A toy satellite's wing has three panels, 2.6 mm thick, that fold on one another. This is the middle one, and 200,000 are needed a year. On its inner side the neighbour has a hinge knuckle 7.2 mm wide, which snaps over a 1.3 mm bar. On its outer side the next panel brings such a bar, held between two lugs 7.4 mm apart. Both hinge lines lie at mid-thickness and are parallel. Each hinge must turn 110 degrees both ways and stay where a child leaves it; the outer panel weighs 0.3 g, with its centre 7.7 mm beyond its hinge. The upper face takes a sticker, and wings are clicked together by hand, indoors.

Holding the outer panel takes only 0.003 N x 7.7 mm = 0.02 N mm. The inner hinge carries both panels and needs 0.003 N x (7.7 + 23.1) mm = 0.09 N mm, so a light, steady rub is enough.

The panel is a tray of 14.6 x 11.6 mm with a 1.2 mm top. Two lugs on the inner side carry a 1.3 mm bar. On the outer side, two fixed fingers cradle the next bar from below and a spring finger, 4 mm long and 3.6 mm wide, presses on it from above. It stays bent by 0.1 mm, and that gives the friction.

The panel's edges stand 1.9 mm from each hinge line, so that the hinges reach 110 degrees. With edges at 1.65 mm, panels folded downward meet with their lower rims at 2 x atan(1.65 / 1.3) = 104 degrees. Folded upward, the next panel's edge then binds from about 35 degrees on the rounded end of the spring finger, which reaches 1.74 mm from the hinge line once the bar has lifted it by 0.1 mm. At 1.9 mm the rims meet at 2 x atan(1.9 / 1.3) = 111 degrees, and the edge clears the finger. The designers of the inner and outer panels are asked to set their edges at these hinges 1.9 mm from the line too, with the hinge lines left 15.4 mm apart.

The lips leave 0.86 mm for the 1.3 mm bar, so the finger lifts 0.44 mm as it clicks in. Strain is about 1.5 x 1.2 x 0.44 / 4.4² = 4 %, high for ABS, and needs a test over repeated assembly.

The fingers lie side by side, not over each other. Each is formed by the opposite mould half, so the hooks need no slides.

The part in build123d (millimetres):

```python
"""Middle panel."""

import math
from build123d import *

WALL = 1.2
GAP = 0.1  # between faces that pass each other
PINCH = 0.1  # by which the spring finger stays bent, and so presses on the bar
PANEL_L = 14.6
PANEL_W = 11.6
PANEL_T = 2.6
PANEL_GAP = 1.9  # from each hinge line to the panel's edge, so that the panels fold by 110 degrees and clear the spring finger
PANEL_PITCH = PANEL_W + 2 * PANEL_GAP
PANEL_LUG = (3.7, 5.3)
BAR_D = 1.3
KNUCKLE_R = 1.6
CRADLE = (2.6, 3.6)  # the knuckle's two outer fingers, under the bar
CLIP_HALF, CLIP_L, CLIP_LIP = 1.8, 4, 0.43  # its middle finger, a spring over the bar, whose slits run under the sticker; half the throat between the fingers' lips
ADD = Mode.ADD
CUT = Mode.SUBTRACT
ASIDE = Mode.PRIVATE
level = Plane.XY.offset
front = Plane.YZ.offset


def outline(corners):
    """A face through corners (u, v), or (u, v, radius) where they are rounded."""
    spots, bends, edges = [Vector(c[0], c[1]) for c in corners], [], []
    for k, (p, c) in enumerate(zip(spots, corners)):
        a, b = (spots[k - 1] - p).normalized(), (spots[(k + 1) % len(spots)] - p).normalized()
        r, half = c[2] if len(c) > 2 else 0, math.radians(a.get_angle(b)) / 2
        bends.append((p + a * (r / math.tan(half)), p + (a + b).normalized() * (r / math.sin(half) - r), p + b * (r / math.tan(half))) if r else (p,))
    for bend, following in zip(bends, bends[1:] + bends[:1]):
        if len(bend) == 3:
            edges.append(Edge.make_three_point_arc(*bend))
        if (following[0] - bend[-1]).length > 1e-5:
            edges.append(Edge.make_line(bend[-1], following[0]))
    return upward(Face(Wire(edges)))


def upward(face):
    return face if face.normal_at().Z > 0 else -face


def rect(u0, v0, u1, v1, r=0):
    return outline([(u0, v0, r), (u1, v0, r), (u1, v1, r), (u0, v1, r)])


def disc(d, u=0, v=0):
    return Face(Wire.make_circle(d / 2, Plane((u, v, 0))))


def pad(plane, shapes, depth, draft=0, mode=ADD, both=False):
    """Extrudes a sketch from plane; with draft it narrows on the way."""
    with BuildSketch(plane) as sketch:
        add(shapes)
    ways = (1, -1) if both else (math.copysign(1, depth),)
    solids = [s for w in ways for f in sketch.sketch.faces() for s in extrude(f if w > 0 else -f, abs(depth), dir=plane.z_dir * w, taper=draft, mode=ASIDE).solids()]
    return place(solids[0].fuse(*solids[1:]) if solids[1:] else solids[0], mode)


def place(shape, mode=ADD):
    shape = Compound(shape) if isinstance(shape, list) else shape
    if mode != ASIDE:
        add(shape, mode=mode)
    return shape


lugs = True
knuckle = True

r, half, start, edge = PANEL_T / 2, PANEL_L / 2, PANEL_GAP + (1.2 if lugs else 4), PANEL_GAP + PANEL_W
hinge, under = Pos(PANEL_PITCH, 0), PANEL_T / 2 - WALL
with BuildPart() as part:
    pad(level(-r), rect(-half, PANEL_GAP, half, edge, 0.5), PANEL_T)
    chamfer(part.faces().sort_by(Axis.Z)[-1].edges(), 0.25)
    pad(level(-r), rect(WALL - half, start, half - WALL, edge - WALL, 0.4), PANEL_T - WALL, mode=CUT)
    if lugs:
        for s in (-1, 1):
            pad(front(s * PANEL_LUG[0]), outline([(0.25 - r, 0.25 - r, 1), (PANEL_GAP + 0.3, 0.25 - r), (PANEL_GAP + 0.3, r - 0.25), (0.25 - r, r - 0.25, 1)]), s * (PANEL_LUG[1] - PANEL_LUG[0]))
        pad(front(0), disc(BAR_D), PANEL_LUG[0], both=True)
    if knuckle:
        pad(level(-r), rect(-CRADLE[0], PANEL_PITCH - CLIP_L, CRADLE[0], edge + 1), PANEL_T, mode=CUT)
        clip = [(-CLIP_L - 0.1, under), (-1.2, under), (-0.6, CLIP_LIP), (1.3, CLIP_LIP), (1.45, 0.65), (0.9, KNUCKLE_R - GAP / 2, 1), (-0.6, KNUCKLE_R - GAP / 2), (-1.2, r), (-CLIP_L - 0.1, r)]
        pad(front(0), hinge * (outline(clip) - disc(BAR_D, 0, -PINCH)), CLIP_HALF, both=True)
        cradle = [(-PANEL_GAP - 0.3, -r), (-1, -r), (-0.5, -KNUCKLE_R), (0.3, -KNUCKLE_R), (1, -1.3), (1.45, -0.65), (1.3, -CLIP_LIP), (0, -CLIP_LIP), (-BAR_D / 2, 0), (-BAR_D / 2, r - 0.25, 0.3), (-PANEL_GAP - 0.3, r - 0.25)]
        for s in (-1, 1):
            pad(front(s * CRADLE[0]), hinge * (outline(cradle) - disc(BAR_D)), s * (CRADLE[1] - CRADLE[0]))

result = part.part
```
